- Fascia that closes a rover's front left corner, above and beside the wheel. Rain, thrown mud and stones.
- Datum: rover's middle on the ground; x left, y forward, z up.
- Nose middle piece: glue face at x 120, with a slot 76.4 × 6.4 and 4 deep, centred y 478, z 418.
- Deck above: underside z 477. Its front edge runs from x 120, y 488 to x 284, y 425. Its shoulder falls at 45° from x 287 to a skirt with inner face x 305, down to z 430.
- Hull's side plate: inner face x 177, front end y 461 (455 above z 403), two 5 mm holes for M4 at y 445, z 376 and 394. It is welded, so its place varies; 2 mm is kept for a seal. Its top flange, z 474 to 477, starts at y 440 as far out as x 192, then runs back to y 403 at x 282.
- Hull's sloping front plate: corner cropped from x 117, y 484, z 360 to x 177, y 461, z 312.
- Tyre: 390 across, centred y 324, z 195, from x 204 outward.
- Carries only itself. Five a year.

The deck's edge runs back 63 mm over 164, so the face must slant by 21 degrees, and it also needs a tongue, a rim and a screw flange behind it. Printed in PA12, all that is one piece without a mould.

The wall is 3 mm front to back, which is 2.8 mm square to the slanted face, and is stiffened by a rim 18 mm deep. Under the deck that rim ends 2.4 mm in front of the hull's flange, at x 192, where the two come closest. A rim 20 mm deep would leave only 0.4 mm, and the weld's error can use that up. The outline follows the deck's shoulder and stops 0.4 mm short of the skirt. Below, a jaw reaches down to z 312 in front of the hull's corner.

The tongue fixes the piece to the nose, and a flange laps inside the hull's side at x 175. That leaves 2 mm for foam, which takes up the weld's error. The flange thickens to 12 mm round two M4 inserts, as 3 mm couldn't hold them. The face has a four-sided recess, 5 mm deep.

The model, in FreeCAD:

```python
"""Nose cheek left. Here the nose points to -y, so the brief's y values are negative."""

import FreeCAD as App
import Part
from FreeCAD import Vector
from math import cos, radians, sin, tan

INSERT_D, INSERT_L = 5, 6  # M4 heat-set inserts: 5 is the hole; the larger knurl that melts into it is left off
HULL_X = 180
HULL_T = 3
INSIDE_X = HULL_X - HULL_T
DECK_Z = 480
SHELL_T = 3
TOP_X = 288
SHELL_X = 308
SKIRT_Z = 430
UNDER_Z = DECK_Z - SHELL_T
END_Y, CREASE_X, SWEEP, SWEEP_X, WALL, RETURN = 488, 120, 21, 284, 3, 20
RIM_DEEP = 18  # less than the nose's RETURN, to stay 2.4 clear of the welded hull's flange
CHIN_Z, JAW_Z, WING_Z = 352, 312, 403
LAMP_RECESS, RECESS_DEPTH = [(132, 408), (278, 432), (282, 468), (142, 461)], 5
JOINT_Z = 364
JOINT_T = 4
TONGUE_W = 6
TONGUE_L = 76
TONGUE_Z = 418
LUG_BACK = 20
LUG_Z = (376, 394)
LAP_L = 30
LAP_GAP = 2
LAP_X = INSIDE_X - LAP_GAP


def shifted(points, gap):
    """The line that runs gap to the left of points."""
    ways = [(Vector(*b) - Vector(*a)).normalize() for a, b in zip(points, points[1:])]
    left = [Vector(-w.y, w.x, 0) for w in (ways[0], *ways, ways[-1])]
    moved = [Vector(*p) + (a + b) * (gap / (1 + a.dot(b))) for p, a, b in zip(points, left, left[1:])]
    return [(p.x, p.y) for p in moved]


def outline(points):
    return Part.Face(Part.makePolygon(points + points[:1]))


def rounded(points, radius):
    """A closed wire through points, with its corners rounded."""
    corners = []
    for before, p, after in zip(points[-1:] + points[:-1], points, points[1:] + points[:1]):
        u, v = (before - p).normalize(), (after - p).normalize()
        half = u.getAngle(v) / 2
        middle = (u + v).normalize()
        corners.append((p + u * (radius / tan(half)),
                        p + middle * (radius / sin(half) - radius),
                        p + v * (radius / tan(half))))
    edges = []
    for corner, following in zip(corners, corners[1:] + corners[:1]):
        edges.append(Part.Arc(*corner).toShape())
        edges.append(Part.LineSegment(corner[2], following[0]).toShape())
    return Part.Wire(edges)


def face_y(x):
    """How far the nose's outer face lies from the middle, at x."""
    return END_Y - (min(max(x, CREASE_X), SWEEP_X) - CREASE_X) * tan(radians(SWEEP))


SHOULDER_Z = DECK_Z - (SHELL_X - TOP_X)


def tongue(x):
    """A cheek's tongue"""
    y, r = -END_Y + RETURN / 2, TONGUE_W / 2
    low, high = TONGUE_Z - TONGUE_L / 2, TONGUE_Z + TONGUE_L / 2
    a, b = Vector(x, y - r, low + r), Vector(x, y + r, low + r)
    c, d = Vector(x, y + r, high - r), Vector(x, y - r, high - r)
    return Part.Face(Part.Wire([
        Part.Arc(a, Vector(x, y, low), b).toShape(),
        Part.LineSegment(b, c).toShape(),
        Part.Arc(c, Vector(x, y, high), d).toShape(),
        Part.LineSegment(d, a).toShape(),
    ]))


def cheek():
    """The fascia over a wheel, at +x and -y: a wall with a lamp-shaped recess, a rim behind it, and a flange that laps inside the hull's side."""
    tip, rim = SHELL_X - SHELL_T - 0.4, HULL_X + LAP_GAP
    edge = [(HULL_X, WING_Z), (tip, SKIRT_Z), (tip, SHOULDER_Z - 2), (TOP_X - 2.4, UNDER_Z), (CREASE_X, UNDER_Z)]
    inner = shifted(edge, WALL)
    hollow = [(rim, inner[0][1]), *inner[1:-1], (CREASE_X + JOINT_T, UNDER_Z - WALL), (CREASE_X + JOINT_T, JOINT_Z),
              (CREASE_X - 1, JOINT_Z), (CREASE_X - 1, JAW_Z - 1), (rim, JAW_Z - 1)]
    plan = [(x, -face_y(x)) for x in (CREASE_X - 2, CREASE_X, SWEEP_X, SHELL_X)]

    def block(points):
        return outline([Vector(x, -END_Y, z) for x, z in points]).extrude(Vector(0, 150, 0))

    def band(start, end):
        points = [(x, y + start) for x, y in plan] + [(x, y + end) for x, y in reversed(plan)]
        return outline([Vector(x, y, JAW_Z - 2) for x, y in points]).extrude(Vector(0, 0, 200))

    slant = radians(SWEEP)
    along, outward = Vector(cos(slant), sin(slant), 0), Vector(sin(slant), -cos(slant), 0)
    recess = [((x - CREASE_X) / cos(slant), z) for x, z in LAMP_RECESS]

    def lamp(gap, out, radius):
        """The recess's outline, gap inside its edge and out in front of the swept face."""
        points = shifted([recess[-1], *recess, recess[0]], gap)[1:-1]
        origin = Vector(CREASE_X, -END_Y, 0) + outward * out
        return rounded([origin + along * x + Vector(0, 0, z) for x, z in points], radius)

    lug_y, lap_y = (behind - face_y(HULL_X) for behind in (LUG_BACK, LAP_L))

    room = block(hollow).common(band(WALL, RETURN + 1))
    room = room.cut(Part.makeLoft([lamp(-3, -1, 9), lamp(3, -RECESS_DEPTH - WALL, 5)], True))

    fascia = block([(CREASE_X, CHIN_Z), (HULL_X, JAW_Z), *edge]).common(band(0, RIM_DEEP))
    fascia = fascia.cut(room)
    for thick, top in ((WALL, UNDER_Z), (12, LUG_Z[1] + 8)):  # the lapping flange and its lug
        lap = [(LAP_X - thick, 1 - face_y(LAP_X - thick)), (LAP_X, 1 - face_y(LAP_X)), (LAP_X, lap_y), (LAP_X - thick, lap_y)]
        flange = outline([Vector(x, y, JOINT_Z) for x, y in lap]).extrude(Vector(0, 0, top - JOINT_Z))
        fascia = fascia.fuse(flange).removeSplitter()
    fascia = fascia.fuse(tongue(CREASE_X).extrude(Vector(-JOINT_T, 0, 0))).removeSplitter()
    depth = INSERT_L + 2
    for z in LUG_Z:
        fascia = fascia.cut(Part.makeCylinder(INSERT_D / 2, 2 * depth, Vector(LAP_X - depth, lug_y, z), Vector(1, 0, 0)))
    return fascia.cut(Part.makeLoft([lamp(-1, 1, 7), lamp(RECESS_DEPTH, -RECESS_DEPTH, 3)], True))


result = cheek()
Part.show(result)
```
